A 40 mm fan in a power supply stands taller than the case, and the opening this leaves in the lid behind it must be closed, or the fan draws air from outside instead of through the case. Measure from the centre of the fan's rear, inlet face: the fan has a 38 mm bore and 3.5 mm holes on a 32 mm square, and its top is 20 mm up. It is 20 mm deep, and the screws that hold it reach 9 mm into all four holes from the front. The lid is 1 mm thick with its upper face 17.4 mm up; its cut-out is 40.8 mm wide and ends 8.5 mm behind the fan. The piece should go on the fan before both are fitted, need no fasteners of its own, and stand air of 65 °C beside mains parts; 200,000 a year.

The gap is a step from 20 mm down to 17.4 mm, so the piece is a frame on the back of the fan with a wedge on top. The wedge is 8 mm deep and slopes down to end flush with the lid. That leaves 0.5 mm to the cut-out's end and 0.4 mm at each side, so the lid itself keeps the piece on the fan.

The frame is 1.5 mm thick with the fan's own 38 mm bore. The wedge comes down as far as the lid's underside, 16.4 mm up, and so covers the top 2.6 mm of the bore: 34 mm², or 3% of it. Short cheeks stiffen its sides.

Two pegs, 8 mm long, enter opposite holes of the fan and end 3 mm short of its screws. One is 3.3 mm thick and places the frame; the other is 3.0 mm and only stops it turning, so small errors in pitch don't jam it. I mould it in flame-retardant PC-ABS, parted at the face that lies on the fan, with draft on sides and pegs.

The part in CadQuery (millimetres):

```python
"""Fan isolator. A frame behind the fan, whose wedge closes the cover's cut-out and is shut in by it. The fan's inlet face is y = 0."""

import cadquery as cq

H = 38.5
T = 1.0
FAN_Z = 21.1
FAN = 40
FAN_PITCH = 32
FAN_BORE = 38
FAN_PILOT = 3.5
ISOLATOR_W, ISOLATOR_L, ISOLATOR_WALL, PEG_L = 40, 8, 1.5, 8

half, top, under = ISOLATOR_W / 2, FAN / 2, H - T - FAN_Z

isolator = (
    cq.Workplane("XZ")
    .center(0, (under - top) / 2)
    .rect(ISOLATOR_W, under + top)
    .extrude(-ISOLATOR_WALL)
    .cut(cq.Workplane("XZ").circle(FAN_BORE / 2).extrude(-ISOLATOR_L))
)

wedge = (
    cq.Workplane("YZ", origin=(-half, 0, 0))
    .polyline([(0, under), (ISOLATOR_L, under + 0.2), (ISOLATOR_L, under + T), (2.5, top - 0.05), (0, top)])
    .close()
    .extrude(ISOLATOR_W)
)
isolator = isolator.union(wedge)

for side in (-1, 1):  # cheeks
    cheek = (
        cq.Workplane("XY", origin=(0, 0, -top + 1))
        .polyline([(side * half, 0), (side * half, ISOLATOR_L / 2), (side * (half - 1.1), ISOLATOR_L / 2), (side * (half - 1.2), 0)])
        .close()
        .extrude(under + 0.3 + top - 1)
    )
    isolator = isolator.union(cheek)

draft = (
    cq.Workplane("XY", origin=(0, 0, -top))
    .polyline([(-half, 0), (half, 0), (half - 0.15, ISOLATOR_L), (0.15 - half, ISOLATOR_L)])
    .close()
    .extrude(2 * top)
)
isolator = isolator.intersect(draft)

# two pegs in the fan's holes: one places it, the other only stops it turning
for side, play in ((-1, 0.2), (1, 0.5)):
    peg = (
        cq.Workplane("XZ")
        .center(side * FAN_PITCH / 2, -side * FAN_PITCH / 2)
        .circle((FAN_PILOT - play) / 2)
        .extrude(PEG_L, taper=0.6)
    )
    isolator = isolator.union(peg)

result = isolator
```
